In a toy robot, a swinging plate sets the slant of both legs. This spring clicks it into either of two places, and must let it go before the legs are overloaded. Distances are from the plate's axis, in mm.

- The plate is acetal and runs in silicone grease. Its rim has a radius of 16 and is 3.6 wide. Two V notches, 15° apart, are 0.6 deep and 1.0 wide at the rim, with flanks at 50° to it.
- Behind the rim are two pockets, side by side along the axis's direction. Their floors lie 17.4 from the axis. They bear from 9.05 outward of the middle, and take up to 20.7 in length and 7.1 in width.
- Release torque: 0.2 to 0.3 N·m.
- No rattle in either place, and no set after years at rest.
- 200,000 a year; dropped in by hand.

A strip lying in the two pockets, with a nose in its middle, is spring and pawl in one. It is drawn in acetal, which slides on the rim and moulds in one shot, but slackens when it is kept bent for years.

I use nearly all the room, 20.5 x 7 mm, and set the force by thickness. At 1.0 mm over an 18.1 mm span the strip gives about 12 N/mm. Its face then lies 16.4 mm from the axis, so a nose 1.3 mm high sits in the notch with the strip still bent by 0.3 mm, which stops the rattle. Climbing out raises the force to about 9.2 N. On a 50° flank with friction 0.2 that is 9.2 x tan 61° x 16 mm = 0.27 N·m, within the band.

Bending then peaks near 35 MPa, well under acetal's 65, which counts for short loads only. At rest it is about 14, and over years acetal kept bent loses about half its force, which amounts to a set of some 0.15 mm. So the need for no set is missed. The other 0.15 mm still presses the nose home with about 1.8 N, so nothing rattles, and the release torque falls to (9.2 - 1.8) x tan 61° x 16 mm = 0.21 N·m, just within the band. To end the set, the strip must be stainless spring steel, 0.24 mm thick for the same 12 N/mm, with the acetal nose moulded on to it. The nose must then stand 2.06 mm high, so that its tip stays where it is. The steel peaks near 620 MPa and rests at about 240, while hard-rolled strip yields only above 1000. The nose's ridge runs along the strip, parallel to the axis, and is 3.2 mm long, so it stays within the rim's width. Its tip is rounded to 0.2 mm.

The part in build123d (millimetres):

```python
"""Cradle leaf, the spring that clicks the plate.

The origin is in the middle of the strip's face, 16.4 from the plate's axis; z points to that axis, and y runs along the strip, parallel to it.
"""

from build123d import *

DETENT_W = 3.6
NOTCH = (1, 0.6)
LEAF = (20.5, 4, 1.0)
LEAF_NOSE = 1.3
CRADLE_LEAF = (LEAF[0], 7, LEAF[2])  # it lets the thighs go at 0.27 N m
sizes = CRADLE_LEAF
across = Plane.XZ

long, wide, thick = sizes
base = LEAF_NOSE * NOTCH[0] / 2 / NOTCH[1]
with BuildPart() as leaf:
    Box(wide, long, thick, align=(Align.CENTER, Align.CENTER, Align.MAX))
    with BuildSketch(across) as nose:
        Polygon((-base, 0), (base, 0), (0, LEAF_NOSE), align=None)
        fillet(nose.vertices().sort_by(Axis.Y)[-1], 0.2)
    extrude(amount=DETENT_W / 2 - 0.2, both=True)

result = leaf.part
```
